A vertical spindle rises through a horizontal plate and carries a steel flag, 20 mm across. A proximity switch must see that flag when the load is up. Your piece holds the switch.

Measure from the spindle's axis and the plate's top. The switch has an M8 × 1 barrel, 50 mm long, and points at the axis from the side, 27 mm above the plate. We need to shift it 2 mm up or down to set the trip point. It is clamped by two nuts, 13 mm across flats and 4 mm thick. It sees 2 mm far and weighs 15 g.

The plate has two M4 threads, 34 mm from the axis and 5.5 mm to either side of the switch's line. A fixed part hangs 41 mm above the plate. We build ten machines a year, with one switch each.

A light switch, two screws and one adjustment call for a plain angle. It is laser-cut from 2 mm 5052 sheet, tumbled and bent once to a 2 mm inner radius.

The upright leg stands 20 mm from the spindle's axis. The switch's front nut then ends at 16 mm, 6 mm clear of the flag. The foot runs outwards, away from the spindle, with two 4.5 mm holes 14 mm from the leg's face, over the threads.

In the leg is an upright slot, 8.5 mm wide with 4 mm between its end centres. It is centred 27 mm up, so the barrel shifts 2 mm either way. The leg is 38 mm high: the clamping nut, 7.5 mm from centre to corner, still bears fully at the top setting, 36.5 mm, and 3 mm stay free under the part above. A width of 22 mm covers the nut and both screws.

The model, in CadQuery:

```python
"""Z switch bracket. z = 0 is the plate's top and y = 0 the leg's face toward the spindle, whose axis stands at x = 0, y = -20."""

import cadquery as cq

SIDES = (-1, 1)
CLEAR = {3: 3.4, 4: 4.5, 5: 5.5, 6: 6.6}
Z_SWITCH_Z = 27
Z_SWITCH_SLOT = (4, 8.5)
SHEET_T = 2

Z_BRACKET = dict(width=22, length=22, holes=[(s * 5.5, 14) for s in SIDES], height=38, leg_holes=[(0, Z_SWITCH_Z)], t=SHEET_T, slot=Z_SWITCH_SLOT)


def leg_opening(openings, slot=None):
    """A hole for M4, or an upright slot: travel and width."""
    if slot:
        travel, width = slot
        return openings.slot2D(travel + width, width, 90)
    return openings.circle(CLEAR[4] / 2)


def angle_bracket(width, length, holes, height, leg_holes, t, slot=None):
    bracket = (
        cq.Workplane("YZ")
        .moveTo(length, 0)
        .lineTo(2 * t, 0)
        .tangentArcPoint((0, 2 * t), relative=False)
        .lineTo(0, height)
        .lineTo(t, height)
        .lineTo(t, 2 * t)
        .tangentArcPoint((2 * t, t), relative=False)
        .lineTo(length, t)
        .close()
        .extrude(width / 2, both=True)
        .edges("|Z and >Y")
        .fillet(3)
    )
    plate_holes = cq.Workplane("XY").pushPoints(holes).circle(CLEAR[4] / 2).extrude(t)
    openings = leg_opening(cq.Workplane("XZ").pushPoints(leg_holes), slot).extrude(-t)
    return bracket.cut(plate_holes).cut(openings)


result = angle_bracket(**Z_BRACKET)
```
